The rear casters of a 100 kg robot sit on a beam that rocks about a fore-and-aft pin, so that all wheels stay on the floor. Design the bearing piece that goes into each end of the beam's pivot sleeve.

1. The steel sleeve is 48 mm long, 27.8 mm outside and 20.0 mm inside.
2. The fixed stainless pin is 15.94 mm in diameter.
3. The sleeve hangs between two steel cheeks whose inner faces are 52 mm apart. It must not rub on them, and should float by about 1 mm in all.
4. Radial load on the pair is 330 N at rest and 1,000 N over bumps. As the casters swivel, it acts up to 55 mm ahead of or behind the sleeve's middle. Thrust along the pin reaches 200 N.
5. It rocks 4 degrees each way, slowly, in road spray.
6. Make 300 a year, two for each robot.

Slow rocking through a few degrees never rolls a ball bearing far enough to spread its grease, so this is a plain bush. Phosphor bronze runs well on stainless steel and stands the spray.

The body is 15 mm long, so the two bodies' middles are 33 mm apart. With 1,000 N acting 55 mm off the middle, one bush takes 1,000 × (0.5 + 55 / 33) = 2.2 kN. That is 2,200 / (16 × 15) = 9 MPa, which bronze bears easily at this slow motion.

A 1.5 mm flange keeps sleeve and cheek apart: 48 + 2 × 1.5 = 51 mm between cheeks 52 mm apart leaves the 1 mm of float. At 27 mm in diameter the flange stays within the sleeve's end and takes the thrust at about 0.6 MPa.

The seat is turned to 20.06 mm for a press fit in the 20 mm sleeve. Pressing closes the bore, so I turn that to 16.04 mm. Seat and bore are cut in one chucking, which keeps them concentric.

The model, in CadQuery:

```python
"""Pivot bush."""

import cadquery as cq

PIVOT_D = 16
EDGE = 0.4

flange = cq.Workplane("XY").circle(27 / 2).extrude(1.5).edges("%CIRCLE").chamfer(EDGE)
sleeve = cq.Workplane("XY").circle(20.06 / 2).extrude(-15).faces("<Z").edges().chamfer(EDGE)

result = (
    flange.union(sleeve)
    .faces(">Z")
    .workplane(origin=(0, 0, 1.5))
    .hole(PIVOT_D + 0.04)  # pressing it in closes the bore to size
    .edges(cq.selectors.RadiusNthSelector(0))
    .chamfer(EDGE)
)
```
